- Closes the water tank at a floor robot's rear rim for good, and holds the tank on the robot; 60,000 a year.
- Datum: the body's vertical axis, z = 0 on the tank's mouth, angles from the left-hand side as seen from behind.
- Tank: PC, a curved trough between radii of 149.5 and 172 mm, from about 35° to 145°, walls 2.5 mm. It holds 125 ml.
- Robot: a curved wall inside the tank, radii 146.8 to 148.7 mm, top at z = 0. The tank slides on from behind, hangs on this wall, and must come off with a firm pull.
- The housing lies at z = 2.15; above 40.5° to 68° and its mirror image there is room to z = 3.4.
- Filler plug: soft, for an 11 mm hole, with a 14 mm flange 2 mm thick and a tab 6 mm wide that reaches 14 mm from its middle.
- A pump draws 15 ml a minute.

PC matches the tank, so the two can be welded. A 2 mm plate fits under the housing, and a tongue 2 mm deep locates it in the tank's mouth for the weld.

The plate reaches inward to a radius of 147.1 mm and so hangs on the robot's wall. Two latches are cut from the same plate: slots free strips about 51 mm long and 3.6 wide, fixed at both ends. Each has a barb that drops 0.8 mm behind the wall. As it rides over, the strip bends up by 0.8 mm. The strain is 12 × 2 × 0.8 / 51² = 0.7%, which PC stands repeatedly. The barb's 50° back lets go at a firm pull.

The filler sits in the middle of the ring, in a recess that takes the plug's flange flush. The recess runs on past the tab, to let a fingernail under it. A 1.2 mm hole lets in air as the pump draws water.

The model, in CadQuery:

```python
"""Tank lid. z counts from the floor; the tank's mouth lies at TANK_Z."""

import math
import cadquery as cq

SIDES = (1, -1)  # left, right
WALL = 2.5  # chassis and housings
VESSEL = 2.5
PLATE = 2  # covers and lids
LEAST_DRAFT = 0.6  # degrees; on tall walls
GAP = 0.3  # seam round a cover
REAR_R = 172
UNDER = 13  # the flat underside above the floor
ROOT = UNDER - 1  # where walls and bosses start their draft
TAIL_SEAM, TAIL_SEAM_ANGLE = (99, 54), 50  # where mop deck and tank meet the chassis
DECK_R = 149
TANK_Z, FILLER, FILLER_D = 44, (0, 160.8), 11  # 125 ml
LATCH, LATCH_RAMP, LATCH_ANGLES = 0.8, 50, (42, 62)


def polar(r, angle, about=(0, 0)):
    return about[0] + r * math.cos(math.radians(angle)), about[1] + r * math.sin(math.radians(angle))


def lean(depth, draft=LEAST_DRAFT):
    """How far a wall comes in over a depth."""
    return depth * math.tan(math.radians(draft))


def level(z, at=(0, 0)):
    """A horizontal workplane at height z."""
    return cq.Workplane("XY", origin=(*at, z))


def sector(r0, r1, start, end):
    """A plate in the lid's thickness, with its mirror image on the robot's other side."""
    middle = (start + end) / 2
    plate = (
        level(TANK_Z)
        .moveTo(*polar(r0, start))
        .lineTo(*polar(r1, start))
        .threePointArc(polar(r1, middle), polar(r1, end))
        .lineTo(*polar(r0, end))
        .threePointArc(polar(r0, middle), polar(r0, start))
        .close()
        .extrude(PLATE)
    )
    return plate.mirror("YZ", union=True)


def mop_plan(z, inset):
    """The part of the tail that mop deck and tank fill."""
    corner = polar(150, TAIL_SEAM_ANGLE, TAIL_SEAM)
    points = [(-TAIL_SEAM[0], TAIL_SEAM[1]), TAIL_SEAM, corner, (corner[0], 210), (-corner[0], 210), (-corner[0], corner[1])]
    return level(z).polyline(points).close().offset2D(-inset, "intersection")


def tail_band(outer, inner, inset, z, height):
    """A ring cut to the tail's plan."""
    return level(z).circle(outer).circle(inner).extrude(height).intersect(mop_plan(z, inset).extrude(height))


def tank_plan(wall):
    return tail_band(REAR_R - wall, DECK_R + 0.5 + wall, GAP + wall, TANK_Z - 2, 2)


def make_tank_lid():
    top, wall = TANK_Z + PLATE, DECK_R - WALL + lean(TANK_Z - ROOT)  # the inside of the deck's wall at its top
    (start, end), run = LATCH_ANGLES, LATCH / math.tan(math.radians(LATCH_RAMP))
    tab = (FILLER[0] - 8.5, FILLER[1])

    lid = tail_band(REAR_R, DECK_R - 1.9, GAP, TANK_Z, PLATE)

    # tongue of the welded seam
    tongue = tank_plan(VESSEL + 0.1).edges("|Z").fillet(VESSEL / 2).cut(tank_plan(VESSEL + 1.4))
    lid = lid.union(tongue)

    boss_r = (FILLER_D + 5.8) / 2
    boss = cq.Solid.makeCone(boss_r - lean(4), boss_r, 4, cq.Vector(*FILLER, TANK_Z - 3), cq.Vector(0, 0, 1))
    lid = lid.union(cq.Workplane(obj=boss))
    lid = lid.union(level(TANK_Z - PLATE, tab).slot2D(17 + 10, 10).extrude(PLATE))

    # for the plug, and a nail under its tab
    lid = lid.cut(level(TANK_Z, FILLER).circle((FILLER_D + 3.4) / 2).extrude(PLATE))
    lid = lid.cut(level(TANK_Z, tab).slot2D(17 + 6.6, 6.6).extrude(PLATE))
    lid = lid.cut(level(TANK_Z - 3, FILLER).circle(FILLER_D / 2).extrude(PLATE + 3))
    lid = lid.cut(level(TANK_Z, (FILLER[0] + 14, FILLER[1])).circle(0.6).extrude(PLATE))  # breather

    lid = lid.union(sector(wall - 3.5, DECK_R - 1, start - 1.2, end + 1.2))
    lid = lid.cut(sector(wall + 0.1, wall + 1.3, start, end))  # frees two leaf springs, whose barbs catch behind the deck's wall
    barb = (
        cq.Workplane("YZ")
        .polyline([(wall - 3.3, TANK_Z), (wall - 0.05, TANK_Z), (wall - 0.05 - run, TANK_Z - LATCH), (wall - 1.5, TANK_Z - LATCH)])
        .close()
        .extrude(3, both=True)
    )
    for side in SIDES:
        lid = lid.union(barb.rotate((0, 0, 0), (0, 0, 1), side * (90 - (start + end) / 2)))
    return lid


result = make_tank_lid()
```
